- Keeps spray off a circuit board in a vented equipment bay of a van.
- Datum: centre of the board, on the top face of the 3 mm aluminium shelf that carries it.
- Fixing: self-clinching M6 nuts under the shelf, set to suit the cover.
- Board: 190 × 80 × 1.6 mm, its underside 5 mm above the shelf, with plugs and upturned leads on top.
- All leads leave together toward x+, about 42 mm above the shelf, through a bought grommet for a 40 mm hole in a 3 mm wall.
- Neighbours: another unit 95 mm away in y on one side and the bay's rear wall 114 mm away on the other, which change places between a van's two covers; a unit 130 mm away toward x-; cables cross 100 mm above the shelf.
- It must come off from above for service, with other units in place.
- Load: its own weight and road shake. Damp air, mild warmth.
- 100 a year.

At this number a mould has no case, and a folded metal lid close over live sockets could short them. Printed resin insulates and needs no tool.

The hood is 210 × 94 × 72 mm with 3 mm walls. That leaves 7 mm at the board's ends, 4 mm at its sides, and about 62 mm above it for plugs and the bend of the leads.

The end wall has the grommet's 40 mm hole, centred 42 mm up. Its 3 mm thickness is what the grommet's groove asks for.

A 3 mm flange runs out 20 mm along both long sides. Two 6.6 mm holes at opposite corners take M6 screws from above, clear of the hood, so a straight key reaches them. Two are enough for so light a piece. The underside is open, and the upright corners have a 6 mm radius.

The hood comes off only with the loom's help: the grommet's hole is closed all round, the leads' plugs are under the hood, and it can rise only 100 - 72 = 28 mm before it meets the cables above. The loom's designer is therefore asked for 100 mm of slack in the leads outside the grommet, for plugs at most 20 mm across, and for clips that open and 50 mm of slack on the crossing cables, so that they can be pushed aside, clear of the flanges. The hood then lifts by 100 mm, and the plugs are pulled beneath it and drawn out one by one through the grommet. Its bore is 34 mm, which leaves 14 mm beside a plug for the other leads.

The part in CadQuery (millimetres):

```python
"""Board cover. Keeps spray off the board and its sockets; the leads leave by a grommet in its end."""

import cadquery as cq

WALL = 3
FOOT_INSET = 15
FLANGE = (20, 3)
POD_LOOM_HOLE = 40
BOARD_COVER, BOARD_LEAD_Z = (210, 94, 72), 42


def case(size):
    """A block with rounded upright edges, on z = 0: the hood's outside, and the room in it."""
    return cq.Workplane("XY").box(*size, centered=(True, True, False)).edges("|Z").fillet(6)


def lugs(size):
    """Screw places, 15 mm in from the ends, at opposite corners in the flange that stands out along both long sides."""
    x, y = size[0] / 2 - FOOT_INSET, size[1] / 2 + FLANGE[0] / 2
    return [(-x, -y), (x, y)]


def flanged(size):
    """The hood, still solid, with the flange by which it is screwed down from above."""
    flange = (
        case((size[0], size[1] + 2 * FLANGE[0], FLANGE[1]))
        .cut(cq.Workplane("XY").pushPoints(lugs(size)).circle(6.6 / 2).extrude(FLANGE[1]))
    )
    return case(size).union(flange)


size = BOARD_COVER
room = case((size[0] - 2 * WALL, size[1] - 2 * WALL, size[2] - WALL))
lead_hole = (
    cq.Workplane("YZ", origin=(size[0] / 2, 0, BOARD_LEAD_Z))
    .circle(POD_LOOM_HOLE / 2)
    .extrude(-WALL)
)

result = flanged(size).cut(room).cut(lead_hole)
```
